A servo motor drives a robot's elbow reducer through this gear, which sits on the motor's shaft and turns in oil at up to 4,500 rpm with 14 N m at peak. Measured from the motor's flange face, the 19 mm shaft ends at 35 mm with an M6 thread in its tip, its 6 mm key runs from 7 to 33 mm, and the motor's fixed spigot stands out to 6 mm; the three gears to be driven have module 1, 53 teeth and 20° pressure angle, lie 35 mm off the axis, and have faces from 52 to 60 mm. The reducer's carrier begins at 61 mm, with a 24 mm bore round the shaft's axis. The housing leaves a 44 mm passage round the shaft, and 1,000 are needed a year.

A 35 mm centre distance with 53 teeth leaves 17 for the pinion. Its root is 14.5 mm across, less than the 19 mm shaft, so the teeth must stand beyond the shaft's tip. A 32 mm sleeve grips the shaft, and an M6 screw through the gear's middle pulls it home.

The teeth run from 50 to 62 mm, 2 mm past the mating faces at each end. Their last millimetre stands in the carrier's bore, 2.5 mm clear all round. Behind them an 11 mm neck of 14 mm diameter and a 6.5 mm chamfer on the sleeve let the hob run out. The neck is the weakest section in torsion: with its 6.6 mm bore, 14 N m gives 27 MPa. The teeth bear more: 14 N m at 8.5 mm radius is 1,650 N, or 550 N on each of the three gears if they share it evenly. Over 8 mm faces, with a Lewis factor of 0.30, that bends the roots with 230 MPa, where case-hardened teeth stand about 430.

The sleeve starts at 8 mm, 2 mm clear of the fixed spigot, and still holds 25 mm of the key. The key slot goes right through the wall, so it can be milled from outside. I use case-hardening steel, turned, hobbed and hardened, with the socket ground last so that it runs true. The grinding wheel can't run out in a sharp corner, so a relief 2 mm wide and 0.3 mm deep is turned before hardening where the socket's wall meets its floor. It starts at 33 mm, where the key ends.

The model, in CadQuery:

```python
"""A3 pinion. z = 0 is the motor's flange face and the shaft points along -Z, so distances from that face are negative here."""

import math
import cadquery as cq


def polar(r, angle):
    return r * math.cos(math.radians(angle)), r * math.sin(math.radians(angle))


LEAD = 0.5
SUN_MODULE = 1
SUN_TEETH = 17
BACKLASH = 0.06  # of the module
PINION_HUB = 32
SUN_Z, SUN_NECK = (-8, -39, -50, -62), 14  # sleeve, neck, teeth, end; the sleeve ends short of the motor's spigot
SUN_BORE = 6.6
MOTOR_SHAFT, MOTOR_TIP, MOTOR_KEY = 19, 35, 6


def half_tooth(module, teeth, r, backlash=BACKLASH):
    """Half the angle, in degrees, of an involute tooth of 20 degrees at radius r."""
    pressure, pitch_radius = math.radians(20), module * teeth / 2
    here = math.acos(min(pitch_radius * math.cos(pressure) / r, 1))
    return math.degrees((math.pi / 2 - backlash) / teeth + math.tan(pressure) - pressure - math.tan(here) + here)


def spur(module, teeth, z):
    """The outline of a spur gear at height z, with a tooth on +X."""
    root, tip = module * (teeth / 2 - 1.25), module * (teeth / 2 + 1)
    foot = max(root, module * teeth / 2 * math.cos(math.radians(20)))
    middle = (3 * foot + 2 * tip) / 5
    at_foot, at_middle, at_tip = (half_tooth(module, teeth, r) for r in (foot, middle, tip))
    gear = cq.Workplane("XY", origin=(0, 0, z)).moveTo(*polar(root, -at_foot))
    for a in (360 * k / teeth for k in range(teeth)):
        if foot > root:
            gear = gear.lineTo(*polar(foot, a - at_foot))
        gear = (
            gear.threePointArc(polar(middle, a - at_middle), polar(tip, a - at_tip))
            .threePointArc(polar(tip, a), polar(tip, a + at_tip))
            .threePointArc(polar(middle, a + at_middle), polar(foot, a + at_foot))
        )
        if foot > root:
            gear = gear.lineTo(*polar(root, a + at_foot))
        gear = gear.threePointArc(polar(root, a + 180 / teeth), polar(root, a + 360 / teeth - at_foot))
    return gear.close()


SUN_CHAMFER = 6.5  # on the sleeve's shoulder, where the hob runs out
SUN_RELIEF = (2, 0.3)  # width and depth, at the socket's floor, where the grinding wheel runs out
SUN_BLANK = [
    (0, SUN_Z[2]),
    (SUN_NECK / 2, SUN_Z[2]),
    (SUN_NECK / 2, SUN_Z[1]),
    (PINION_HUB / 2 - SUN_CHAMFER, SUN_Z[1]),
    (PINION_HUB / 2, SUN_Z[1] + SUN_CHAMFER),
    (PINION_HUB / 2, SUN_Z[0]),
    (MOTOR_SHAFT / 2 + LEAD, SUN_Z[0]),
    (MOTOR_SHAFT / 2, SUN_Z[0] - LEAD),
    (MOTOR_SHAFT / 2, SUN_RELIEF[0] - MOTOR_TIP),
    (MOTOR_SHAFT / 2 + SUN_RELIEF[1], SUN_RELIEF[0] - MOTOR_TIP),
    (MOTOR_SHAFT / 2 + SUN_RELIEF[1], -MOTOR_TIP),
    (0, -MOTOR_TIP),
]

sun = cq.Workplane("XZ").polyline(SUN_BLANK).close().revolve(360, (0, 0), (0, 1))
sun = sun.union(spur(SUN_MODULE, SUN_TEETH, SUN_Z[3]).extrude(SUN_Z[2] - SUN_Z[3]))
bore = cq.Workplane("XY", origin=(0, 0, SUN_Z[3])).circle(SUN_BORE / 2).extrude(-SUN_Z[3])

# A slot through the sleeve's wall, open at its upper end, for the motor's key
slot_end = 1 - MOTOR_TIP
slot_length = SUN_Z[0] - slot_end + MOTOR_KEY
key_slot = (
    cq.Workplane("YZ", origin=(MOTOR_SHAFT / 2 - 1.5, 0, slot_end + slot_length / 2))
    .slot2D(slot_length, MOTOR_KEY, 90)
    .extrude(PINION_HUB / 2)
)

result = sun.cut(bore).cut(key_slot)
```
